Four battery blocks, 24.4 kg in all, stand as one pack 160 mm long, 370 mm wide and 160 mm high in a combat robot that may roll over. The tray must keep the pack in place on a flat floor, on a 3 mm pad, when the robot rams a wall at 10 g, which throws 2.4 kN forward or back. From the pack's centre, the floor offers four M5 screws on 110 x 300 mm (length x width) and two 6 mm hold-down rods 66 mm to each side; only 85 mm is free behind the centre. One tray is needed a year, and it should be light.

The rods hold the pack down, so the tray only has to stop it sliding. A flat sheet with four bent lips does this. Inside it measures 161 x 371 mm, half a millimetre of play on each side of the pack, and it reaches 83.5 mm behind the centre.

In a ram the pack leans on a lip 352 mm long. Taking 2.4 kN at 17 mm above the bend, the 3 mm sheet sees 41 N m / 542 mm³ = 75 MPa, against about 190 MPa for 5052-H32. This alloy also bends without cracking at the 3.2 mm inside radius. The lips are 40 mm high in all, low enough to lift the blocks over.

The corners stay open, so the blank needs no welding and the bends cannot collide. For a single tray, laser cutting and four bends need no tooling.

The part in CadQuery (millimetres):

```python
"""Battery tray. Four lips, with open corners."""

import cadquery as cq

PANEL_T = 3.04
CLEAR = {3: 3.4, 4: 4.5, 5: 5.5, 6: 6.6, 8: 9, 9.525: 10.5, 10: 11, 12: 13.5, 16: 17}  # ISO 273; 9.525 is 3/8-16 UNC
PANEL_M = 6
BATTERY = (76, 181, 160)
BATTERY_GAP = 8
TRAY_T = PANEL_T
TRAY_PLAY = 0.5
TRAY_H = 40
TRAY_R = 3.2
TRAY_SCREWS = (110, 300)
TRAY_M = 5
STRAP_Y = 66
TRAY = (2 * BATTERY[0] + BATTERY_GAP + 2 * TRAY_PLAY, 2 * BATTERY[1] + BATTERY_GAP + 2 * TRAY_PLAY)  # inside


def lips(half, on, reach):
    """A floor with a lip on two sides, extruded by reach each way."""
    outer, r = half + TRAY_T, TRAY_R + TRAY_T
    return (
        cq.Workplane(on)
        .moveTo(-outer, TRAY_H)
        .lineTo(-outer, r)
        .tangentArcPoint((r, -r))
        .lineTo(outer - r, 0)
        .tangentArcPoint((r, r))
        .lineTo(outer, TRAY_H)
        .lineTo(half, TRAY_H)
        .lineTo(half, r)
        .tangentArcPoint((-TRAY_R, -TRAY_R))
        .lineTo(-half + TRAY_R, TRAY_T)
        .tangentArcPoint((-TRAY_R, TRAY_R))
        .lineTo(-half, TRAY_H)
        .close()
        .extrude(reach, both=True)
    )


x, y = TRAY[0] / 2, TRAY[1] / 2
tray = (
    lips(x, "XZ", y - 3 * TRAY_R)
    .union(lips(y, "YZ", x - 3 * TRAY_R))
    .copyWorkplane(cq.Workplane("XY", origin=(0, 0, TRAY_T)))
    .rarray(*TRAY_SCREWS, 2, 2)
    .hole(CLEAR[TRAY_M])
    .rarray(1, 2 * STRAP_Y, 1, 2)
    .hole(CLEAR[PANEL_M])
)

result = tray
```
